A ring-shaped series transformer has two windings, one over the other. The inner one is fed from a regulator, and the outer one carries the supply current. An insulating layer has to part them. Sizes are from the ring's axis and middle plane.

- Inner winding: bore radius 31.5 mm, outer radius 77.5 mm. Its faces slope from ±43.5 mm at the bore to ±40.25 mm outside, with corners rounded by 6.5 mm.
- Up to 245 V stands between the windings in service: 220 V on the line, and 25 V below neutral on a regulator brush.
- Five stiff copper wires of 1.9 mm, side by side, are pulled tight over the layer.
- The outer winding takes 8.5 mm in the bore, and 44 mm of diameter must stay clear inside it.
- The inner winding's two leads come out side by side, 4 mm apart, at mid height on the outer side.
- A thermal switch opens at 130 °C.
- For 4,500 transformers a year.

The layer must cover a closed ring with sloping faces, and no preformed sleeve could be slipped over that. So it is insulating tape, wound on the same ring winder as the copper. On the outer side each pass laps half of the last, so there are at least two thicknesses everywhere and no open seam. Varnish then bonds it to the windings.

I allow it 0.5 mm all round. The passes crowd toward the bore: two thicknesses at a radius of 77.5 mm become 2 × 77.5 / 31.5, or about five, at 31.5 mm. So the tape may be 0.1 mm thick at most. It then fills the 0.5 mm in the bore and builds about 0.2 mm outside, where the rest of the drawn 0.5 mm is spare room. The bore is where space is short: the layer brings its radius from 31.5 to 31 mm, and after the outer winding 22.5 mm is left, or a clear diameter of 45 mm. A layer over 1 mm thick would break the limit of 44 mm.

The outside follows the inner winding's slopes, with corners rounded by 7 mm, so the stiff wires bear on no sharp edge that could cut the tape.

On the outer side, at mid height, the layer parts for an 8 mm opening. Both leads of the inner winding pass out there together.

The part in CadQuery (millimetres):

```python
"""Winding barrier."""

import cadquery as cq

RING_PRIMARY = (31.5, 77.5, 87, 80.5, 6.5)  # three layers in the bore, two outside
RING_BARRIER = (31, 78, 88, 81.5, 7)
RING_EXIT_D, RING_EXIT_ANGLE = 8, 180  # the layers part for the primary's leads


def ring(r0, r1, h0, h1, corner):
    """A solid ring, h0 high at the bore and h1 high outside, with rounded corners."""
    section = [(r0, -h0 / 2), (r1, -h1 / 2), (r1, h1 / 2), (r0, h0 / 2)]
    outline = cq.Sketch().polygon([*section, section[0]]).vertices().fillet(corner)
    return cq.Workplane("XZ").placeSketch(outline).revolve(360, (0, 0), (0, 1))


outer = RING_BARRIER
inner = RING_PRIMARY

lead_exit = (
    cq.Workplane("YZ")
    .workplane(offset=inner[1] - 1)
    .circle(RING_EXIT_D / 2)
    .extrude(outer[1] - inner[1] + 2)
    .rotate((0, 0, 0), (0, 0, 1), RING_EXIT_ANGLE)
)

layer = ring(*outer).cut(ring(*inner)).cut(lead_exit)

result = layer
```
